Design the robot's elbow link. Origin: elbow axis at mid-width; x along the forearm, y up, z across.

- It swings between cheeks 120 mm apart; behind it a crossbeam stands 107 mm from the axis.
- At +z the elbow reducer drives it: output 76 mm, face at z 33, twelve M4 on 57 mm. The reducer's 110 mm flange and screw heads reach in to z 41.
- At −z it rides on a 100 mm bearing, 10 wide, inner side at z −45. Cables enter there.
- At x 97, y 45 the forearm's reducer faces forward: body 64 mm, flange 80 mm, twelve M3 on 74 mm.
- That reducer's 40 mm square motor lies parallel at y 7, from x 42 back to −70, and must be removable on site.
- The motor drives by belt. Its plate is held by two M5 screws from behind, on bosses at x 47, z −26, y 28 and 44. In the same row an M5 at y 62 holds a cable bracket, and one at y 76 an earth lead.
- 3 mm pins set the zero of both joints: one in a hole in the −z face, 58.5 mm from the elbow axis and 10° below the x axis, one in a notch on the −z side of the front face's 114 mm rim.

Peak drive torque is 157 N m. The 33 kg robot hangs from this link by an M6 eye bolt. Dusty hall; 300 a year.

Two crossing drives and a motor inside one closed shell call for a casting. At 300 a year that means sand-cast A356 round a single core, heat treated to T6, with 4 mm walls.

The link is 116 mm wide, 2 mm clear of each cheek. Stepped recesses swallow the reducer's flange, so the joint needs no extra width. The two bearing walls stand about 67 mm apart, and the 40 mm motor passes between them, just clear of the output screws' heads.

To get that motor out, the upper rear corner is cut off at 44°, 69 mm from the axis, and closed by a lid on four M4.

The output screws clamp a 7 mm wall. Peak torque puts 157 / (12 × 0.0285) = 460 N of shear on each. The front wall is 9 mm, three diameters of thread for the M3 screws.

A 15 mm boss on top takes the eye bolt. It continues inward below the thread, so the hole is closed against dust.

The model, in CadQuery:

```python
"""Elbow."""

import math
import cadquery as cq

ELBOW_OFFSET = 45
STOCK = 2
DRAFT = 1.2
LEAD = 0.5
TIGHT = 0.04
PITCH = {3: 0.5, 4: 0.7, 5: 0.8, 6: 1}
CLEAR = {3: 3.4, 4: 4.5, 5: 5.5, 6: 6.6}
ZERO_PIN, ZERO_NOTCH, SPOT_FACE = 3, 6, 12  # the pin that sets each axis's zero, the length of a notch for it; the face on a small boss


class Reducer:
    """Closed strain wave unit. The flange seats on z = 0; the output looks up, the hollow input shaft down."""

    def __init__(self, name, flange, body, output, shaft):
        self.name = name
        self.flange = flange  # diameter, thickness, bolt circle, screw
        self.body = body  # diameter, length below the seat
        self.output = output  # diameter, face above the seat, bolt circle, screw
        self.shaft = shaft  # diameter, bore


GEAR25 = Reducer("hollow-shaft size 25, ratio 100, 67 N m", (110, 9, 102, 4), (90, 27.5), (76, 21, 57, 4), (35, 29))
GEAR17 = Reducer("hollow-shaft size 17, ratio 80, 22 N m", (80, 7, 74, 3), (64, 28.5), (54, 20, 40, 3), (24, 19))
GEAR_SCREWS = 12
OUTPUT_PILOT = 2
BIG_BEARING = (80, 100, 10)
GEAR_SEAT, IDLE_SEAT, IDLE_SHOULDER, OUTPUT_WALL = 54, 45, 90, 7  # the elbow reducer's seat on its cheek, the bearing's inner side
J3_ZERO = (58.5, -100)
BARREL_D, ELBOW_FRONT, ELBOW_HALF, ELBOW_HUB_R, ELBOW_WALL = 114, 97, 58, 64, 4
ELBOW_ROWS = [(-92, 0, 12, 5, 2.3), (-91, -10, 23, 14, 2.3), (-88, -20, 34, 23, 2.4), (-82, -33, 47, 33, 2.5), (-73, -46, 60, 42, 2.6), (-60, -58, 73, 50, 2.7), (-41, -68, 90, 55, 2.7),
              (-21, -72, 103, 57, 2.7), (2, -71, 106, 57, 2.7), (26, -61, 103, 57, 2.5), (48, -41, 102, 57, 2.3), (66, -18, 102, 57, 2.1), (80, -12, 102, 57, 2), (101, -12, 102, 57, 2)]
CAP_SLANT = 44
CAP_DISTANCE = 69
CAP_BOSS = 11
CAP_SCREWS = [(-20, 38), (-20, -38), (22, 40), (22, -40)]
EYE_BOSS, EYE_THREAD = (24, 15, 110), 13  # x, diameter, top; the shank of an M6 eye bolt, DIN 580
EYE_FLOOR = 7  # the boss runs on inside, that far beyond the shank, and closes the hole
FRONT_WALL, J4_WEB, J4_BOSS = 9, (49, 55, 22), (47, -26, 11)  # a web beside the belt: x from, to, its lower end; its bosses: face, z, diameter
J4_PLATE_SCREWS = (28, 44)
ELBOW_BRACKET = 62
ELBOW_EARTH = 76
SLOPE = math.tan(math.radians(DRAFT))


class Holes:
    """A pattern of holes. The face's z points out of the metal; a counterbore stands on the face."""

    def __init__(self, face, at, d, depth, kind="through", sink=()):
        self.face = face
        self.at = at
        self.d = d
        self.depth = depth
        self.kind = kind  # "through", "tap" (blind), "tap through" or "ream" (blind)
        self.sink = sink  # counterbore: diameter, height

    def drilled(self):
        """Diameter and depth of the drill of a blind hole."""
        if self.kind == "tap":
            return self.d - PITCH[self.d], self.depth + 2.5 * PITCH[self.d]
        return self.d - 0.2, self.depth + 1


class Seat:
    """A round recess or bore, machined from the face inward."""

    def __init__(self, face, d, depth, lead=0):
        self.face = face
        self.d = d
        self.depth = depth
        self.lead = lead


def facing(way, at, x=0, y=0):
    """The plane at that coordinate whose z is the way named; x and y move its origin along the other two axes."""
    sign, axis = (1 if way[0] == "+" else -1), way[1]
    origin = {"X": (at, x, y), "Y": (x, at, y), "Z": (x, y, at)}[axis]
    return cq.Plane(origin=origin, xDir=(0, 1, 0) if axis == "X" else (1, 0, 0), normal=tuple(sign * (axis == a) for a in "XYZ"))


def polar(d, angles):
    return [(d / 2 * math.cos(math.radians(a)), d / 2 * math.sin(math.radians(a))) for a in angles]


def circle_of(d, count, start=0):
    return polar(d, [start + 360 * k / count for k in range(count)])


def chamfered(points):
    """A closed outline of (r, z); a third number breaks that corner."""
    out = []
    for before, p, after in zip(points[-1:] + points[:-1], points, points[1:] + points[:1]):
        ends = (before, after) if len(p) > 2 else ()
        out += [tuple(v + (w - v) * p[2] / math.dist(p[:2], q[:2]) for v, w in zip(p[:2], q)) for q in ends] or [p]
    return out


def turned(points, plane=cq.Plane.XY()):
    """The outline (r, z) revolved about the plane's z."""
    piece = cq.Workplane("XZ").polyline(chamfered(points)).close().revolve(360, (0, 0, 0), (0, 1, 0))
    return piece.val().moved(cq.Location(plane))


def rod(d, low, high, plane="XY"):
    return cq.Workplane(plane).workplane(offset=low).circle(d / 2).extrude(high - low)


def pad(x0, x1, y0, y1, z0, z1, plane="XY"):
    """A block between these coordinates."""
    return (
        cq.Workplane(plane)
        .workplane(offset=z0)
        .moveTo((x0 + x1) / 2, (y0 + y1) / 2)
        .rect(abs(x1 - x0), abs(y1 - y0))
        .extrude(z1 - z0)
    )


def drill(body, holes):
    """Takes the holes out of the body."""
    r = holes.d / 2
    if holes.sink:
        wide, top = holes.sink[0] / 2, holes.sink[1]
        line = [(0, top), (wide, top), (wide, 0), (r, 0)]
    else:
        line = [(0, 0), (r, 0)]
    line.append((r, -holes.depth))
    if holes.kind in ("tap", "ream"):
        core, deep = holes.drilled()
        line += [(core / 2, -holes.depth), (core / 2, -deep), (0, -deep - 0.18 * core)]
    else:
        line.append((0, -holes.depth))
    tool = turned(line)
    return body.cut(cq.Workplane(holes.face).pushPoints(holes.at).eachpoint(lambda loc: tool.moved(loc), True))


def bore(body, seat):
    """Takes the recess out of the body."""
    r = seat.d / 2
    mouth = [(r + seat.lead, 0), (r, -seat.lead)] if seat.lead else [(r, 0)]
    return body.cut(turned([(0, 0), *mouth, (r, -seat.depth), (0, -seat.depth)], seat.face))


def section(x, y0, y1, half, n):
    """A closed curve across X, y0 to y1 high and 2 x half wide; n = 2 is an ellipse, more is fuller."""
    turns = [k * math.tau / 720 for k in range(721)]
    full = lambda v: math.copysign(abs(v) ** (2 / n), v)
    fine = [cq.Vector(x, (y0 + y1) / 2 - (y1 - y0) / 2 * full(math.cos(t)), half * full(math.sin(t))) for t in turns]
    run = [0]
    for a, b in zip(fine, fine[1:]):
        run.append(run[-1] + (b - a).Length)
    points = []
    for k in range(24):
        s = run[-1] * k / 24
        i = max(j for j, length in enumerate(run) if length <= s)
        points.append(fine[i] + (fine[i + 1] - fine[i]) * ((s - run[i]) / (run[i + 1] - run[i])))
    return cq.Wire.assembleEdges([cq.Edge.makeSpline(points, periodic=True, parameters=list(range(25)))])


def lofted(rows, wall=0.0, count=22):
    """A smooth solid through the rows, taken at even steps; with a wall, the room inside it."""
    if wall:
        near = [(rows[max(k - 1, 0)], rows[min(k + 1, len(rows) - 1)]) for k in range(len(rows))]
        inner = []
        for row, (a, b) in zip(rows, near):
            low, high, half = ((b[i] - a[i]) / (b[0] - a[0]) for i in (1, 2, 3))
            shift = wall * math.sin(math.atan(half))
            inner.append((row[0] + shift, row[1] + wall * math.hypot(1, low) + shift * low, row[2] - wall * math.hypot(1, high) + shift * high, row[3] - wall / math.hypot(1, half), row[4]))
        rows = inner
    steps = [math.hypot(b[0] - a[0], max(abs(v - u) for u, v in zip(a[1:4], b[1:4]))) for a, b in zip(rows, rows[1:])]
    rates = [[(v - u) / h for u, v in zip(a, b)] for a, b, h in zip(rows, rows[1:], steps)]
    slopes = [rates[0], *([2 * p * q / (p + q) if p * q > 0 else 0 for p, q in zip(a, b)] for a, b in zip(rates, rates[1:])), rates[-1]]
    wires = []
    for i in range(count):
        s, k = i * sum(steps) / (count - 1), 0
        while k < len(steps) - 1 and s > steps[k]:
            s, k = s - steps[k], k + 1
        t, h = s / steps[k], steps[k]
        wires.append(section(*[(1 + 2 * t) * (1 - t) ** 2 * a + t * (1 - t) ** 2 * h * p + t * t * (3 - 2 * t) * b + t * t * (t - 1) * h * q for a, b, p, q in zip(rows[k], rows[k + 1], slopes[k], slopes[k + 1])]))
    return cq.Workplane(obj=cq.Solid.makeLoft(wires))


SLANT_SIN, SLANT_COS = math.sin(math.radians(CAP_SLANT)), math.cos(math.radians(CAP_SLANT))
CAP_PLANE = cq.Plane(origin=(-CAP_DISTANCE * SLANT_SIN, CAP_DISTANCE * SLANT_COS, 0), xDir=(SLANT_COS, SLANT_SIN, 0), normal=(-SLANT_SIN, SLANT_COS, 0))
J4_AXIS = facing("+X", 0, ELBOW_OFFSET)


def elbow_skin():
    edge = ELBOW_HUB_R - ELBOW_HALF * SLOPE
    hub = turned([(0, -ELBOW_HALF), (edge, -ELBOW_HALF, 1.5), (ELBOW_HUB_R, 0), (edge, ELBOW_HALF, 1.5), (0, ELBOW_HALF)])
    x, d, top = EYE_BOSS
    eye = turned([(0, top - 14), (d / 2 + 2, top - 14), (d / 2, top - 0.5, 1.2), (0, top)], facing("+Y", 0, x))
    ridge = 100 * SLOPE  # the stock on the two flat faces is drafted from the parting
    front = (
        cq.Workplane("XZ")
        .polyline([(ELBOW_FRONT + STOCK + 1, 0), (ELBOW_FRONT + STOCK + 1 - ridge, 100), (200, 100), (200, -100), (ELBOW_FRONT + STOCK + 1 - ridge, -100)])
        .close()
        .extrude(200, both=True)
    )
    cap = (
        cq.Workplane("YZ")
        .polyline([(0, STOCK + 1), (100, STOCK + 1 - ridge), (100, 100), (-100, 100), (-100, STOCK + 1 - ridge)])
        .close()
        .extrude(200, both=True)
    )
    return lofted(ELBOW_ROWS).union(hub).union(eye).cut(front).cut(cap.val().moved(cq.Location(CAP_PLANE)))


def output_holes(gear, face, thick):
    return Holes(face, circle_of(gear.output[2], GEAR_SCREWS), CLEAR[gear.output[3]], thick)


def gear_recess(gear, side):
    """The steps that take a reducer's flange, body and output in the side of the elbow."""
    flange = GEAR_SEAT - gear.flange[1] - gear.flange[3] - 1.5
    body = GEAR_SEAT - gear.output[1] + OUTPUT_PILOT
    return [Seat(facing("+Z", side), gear.flange[0] + 2, side - flange), Seat(facing("+Z", flange), gear.body[0] + 3, flange - body), Seat(facing("+Z", body), gear.output[0], OUTPUT_PILOT, LEAD)]


def inner_face(gear):
    """Where the heads of the output screws bear."""
    return GEAR_SEAT - gear.output[1] - OUTPUT_WALL


def idle_recess(gear, side):
    """The idle bearing's seat, and the face for the output screws, which are driven through it."""
    return [Seat(facing("-Z", -side), BIG_BEARING[1] - TIGHT, side - IDLE_SEAT, LEAD), Seat(facing("-Z", inner_face(gear) - STOCK), gear.output[2] + 14, STOCK)]


def cored(seat):
    """A seat as cast: it has stock on its wall and floor."""
    return rod(seat.d - 2 * STOCK, STOCK - seat.depth, STOCK + 6, seat.face)


def joint_walls(gear, side):
    """The metal round both recesses."""
    flange, body, _ = gear_recess(gear, side)
    return [rod(flange.d + 10, side - flange.depth - 5, side), rod(body.d + 10, inner_face(gear) - STOCK + 0.5, side), rod(BIG_BEARING[1] + 12, -side, 4 - IDLE_SEAT)]


def joint_cores(gear, side):
    flange, body, _ = gear_recess(gear, side)
    return [cored(flange), cored(body), rod(gear.shaft[0] + 4, 0, side), rod(IDLE_SHOULDER, -side - 8, 0), cored(idle_recess(gear, side)[0])]


J4_FRONT = facing("+X", ELBOW_FRONT, ELBOW_OFFSET)
ELBOW_SEATS = [*gear_recess(GEAR25, ELBOW_HALF), *idle_recess(GEAR25, ELBOW_HALF), Seat(J4_FRONT, GEAR17.body[0], FRONT_WALL, LEAD)]
J4_BOSSES = [*J4_PLATE_SCREWS, ELBOW_BRACKET, ELBOW_EARTH]
ELBOW_HOLES = {
    "reducer": output_holes(GEAR25, facing("+Z", inner_face(GEAR25) + OUTPUT_WALL), OUTPUT_WALL),
    "J4 reducer": Holes(J4_FRONT, circle_of(GEAR17.flange[2], GEAR_SCREWS), GEAR17.flange[3], FRONT_WALL, "tap through"),
    "J4 bosses": Holes(facing("-X", J4_BOSS[0], 0, J4_BOSS[1]), [(y, 0) for y in J4_BOSSES], 5, J4_WEB[1] - J4_BOSS[0], "tap through", (SPOT_FACE, STOCK)),
    "zero": Holes(facing("-Z", -ELBOW_HALF), polar(2 * J3_ZERO[0], [-90 - J3_ZERO[1]]), ZERO_PIN, 5, "ream"),
    "cap": Holes(CAP_PLANE, CAP_SCREWS, 4, 9, "tap"),
    "eye": Holes(facing("+Y", EYE_BOSS[2], EYE_BOSS[0]), [(0, 0)], 6, EYE_THREAD + 0.5, "tap")}


def cap_bosses(low, high, plane):
    r = CAP_BOSS / 2
    upright = cq.selectors.ParallelDirSelector(plane.zDir)
    return [pad(x - r, x + r, y - math.copysign(r, y), 2 * y, low, high, plane).edges(upright).fillet(r - 0.5) for x, y in CAP_SCREWS]


def elbow_room():
    room = lofted(ELBOW_ROWS, ELBOW_WALL).union(rod(2 * (ELBOW_HUB_R - ELBOW_WALL - 1), 9 - ELBOW_HALF, ELBOW_HALF - 9))
    for wall in joint_walls(GEAR25, ELBOW_HALF):
        room = room.cut(wall)
    (back, front, low), (face, z, boss) = J4_WEB, J4_BOSS
    web_bosses = (
        cq.Workplane(facing("+X", face - STOCK))
        .pushPoints([(y, z) for y in J4_BOSSES])
        .circle(boss / 2)
        .extrude(front - face + STOCK)
    )
    room = (
        room.cut(pad(ELBOW_FRONT - FRONT_WALL, 150, -100, 150, -100, 100))
        .cut(pad(back, front, low, 150, -100, z + boss / 2 - 0.5))
        .cut(web_bosses)
    )
    for cap_boss in cap_bosses(-14, 20, CAP_PLANE):
        room = room.cut(cap_boss)
    room = room.cut(rod(EYE_BOSS[1], EYE_BOSS[2] - EYE_THREAD - EYE_FLOOR, EYE_BOSS[2], facing("+Y", 0, EYE_BOSS[0])))
    for core in joint_cores(GEAR25, ELBOW_HALF):
        room = room.union(core)
    return room.union(rod(GEAR17.body[0] - 2 * STOCK, ELBOW_FRONT - FRONT_WALL - 1, ELBOW_FRONT + 8, J4_AXIS))


elbow = (
    elbow_skin()
    .cut(elbow_room())
    .cut(pad(-200, 200, -200, 200, 0, 200, CAP_PLANE))
    .cut(rod(2 * BARREL_D, 0, 20, J4_FRONT))
)
for seat in ELBOW_SEATS:
    elbow = bore(elbow, seat)
for holes in ELBOW_HOLES.values():
    elbow = drill(elbow, holes)

# A half-round notch in the rim of the front. The axis is at zero when a pin lies in the notches of both its links.
notch = (
    cq.Workplane(J4_FRONT)
    .workplane(offset=-ZERO_NOTCH)
    .moveTo(0, -(BARREL_D + ZERO_PIN) / 2)
    .slot2D(2 * ZERO_PIN, ZERO_PIN, 90)
    .extrude(ZERO_NOTCH)
)
elbow = elbow.cut(notch)

result = elbow
```
